Needed 600 times a year, this cover closes the top of a steel channel that houses electronics along the middle of a laboratory instrument, and it must keep out spills and stand wiping with 70% ethanol. From the channel's mid-length and the top edge of its walls: the walls are 126.8 mm apart over their outsides and step down by 4.4 mm beyond 219 mm each way; neighbouring end panels start 223 mm out, with their undersides 0.5 mm below the datum and their tops 2.5 mm above it, flush with this cover; steel end walls stand at 231 mm. Captive M3 nuts lie 10 mm below the datum, at -190, 40 and 190 mm on one wall and a half turn round on the other, reached from the sides, where removable units come within 67 mm of the centre line.

Flush tops and an overlap at each end decide the shape. The cover is a shallow PC-ABS moulding, 132 mm wide, with a 2.5 mm top that rests on the channel walls.

At both ends a 2.5 mm tongue runs on under the end panel, to 461 mm overall. It lies on the channel's step and leaves a 1.4 mm gap above it for a seal, so a spill at the seam meets a ledge and not an opening.

Six ears reach 12 mm down outside the channel walls. Countersunk M3 screws enter them from the sides, which keeps the top free of holes. The ears stand 66 mm from the centre line, 1 mm clear of the units.

The top has a field of 424 x 100 mm sunk by 1.5 mm. The underside steps down with it, so the wall stays even.

The model, in CadQuery:

```python
"""Spine cover. The top edge of the channel's walls lies at z = 157.5."""

import cadquery as cq

HALF_L = 233
TOP_Z = 160
BAY_END = 223
SPINE_W = 66
STEEL = 2
WALL = 2.5
DRAFT = 1
GAP = 0.2
M3_CLEAR = 3.4
SIDES = (-1, 1)
COVER_Z = 153.1
COVER_END = HALF_L - STEEL - 0.5
COVER_SCREWS = [(x, 147.5) for x in (-190, 40, 190)]
COVER_SINK = 6.9


def at_z(z):
    return cq.Workplane("XY", origin=(0, 0, z))


def both_rows(points):
    """Places along one wall, and the same half a turn round."""
    return points + [(-x, -y) for x, y in points]


def rounded(length, width, r):
    return cq.Sketch().rect(length, width).vertices().fillet(r)


SPINE_SIDES = [cq.Plane((0, s * SPINE_W, 0), (-s, 0, 0), (0, s, 0)) for s in SIDES]


def spine_cover_moulding():
    rim, length, sunk = at_z(COVER_Z), 2 * (BAY_END - GAP), 1.5
    body = rim.rect(length, 2 * SPINE_W).extrude(TOP_Z - COVER_Z, taper=DRAFT)
    # tongues under the end panels
    tongues = at_z(COVER_Z).rect(2 * COVER_END, 2 * SPINE_W).extrude(WALL, taper=DRAFT)
    hollow = (
        at_z(COVER_Z)
        .rect(length - 2 * WALL, 2 * (SPINE_W - WALL))
        .extrude(TOP_Z - COVER_Z - WALL, taper=DRAFT)
    )
    # ears, screwed from the sides
    ears = (
        at_z(COVER_Z)
        .pushPoints(both_rows([(x, WALL / 2 - SPINE_W) for x, _ in COVER_SCREWS]))
        .rect(20, WALL)
        .extrude(-12, taper=0.6)
    )
    floor = at_z(TOP_Z - WALL).placeSketch(rounded(429, 105, 3)).extrude(-sunk, taper=10)
    recess = at_z(TOP_Z).placeSketch(rounded(424, 100, 1)).extrude(-sunk, taper=10)
    return body.union(tongues).cut(hollow).union(ears).union(floor).cut(recess)


cover = spine_cover_moulding()
for side in SPINE_SIDES:
    cover = (
        cover.copyWorkplane(cq.Workplane(side))
        .pushPoints(COVER_SCREWS)
        .cskHole(M3_CLEAR, COVER_SINK, 90, depth=WALL)
    )

result = cover
```
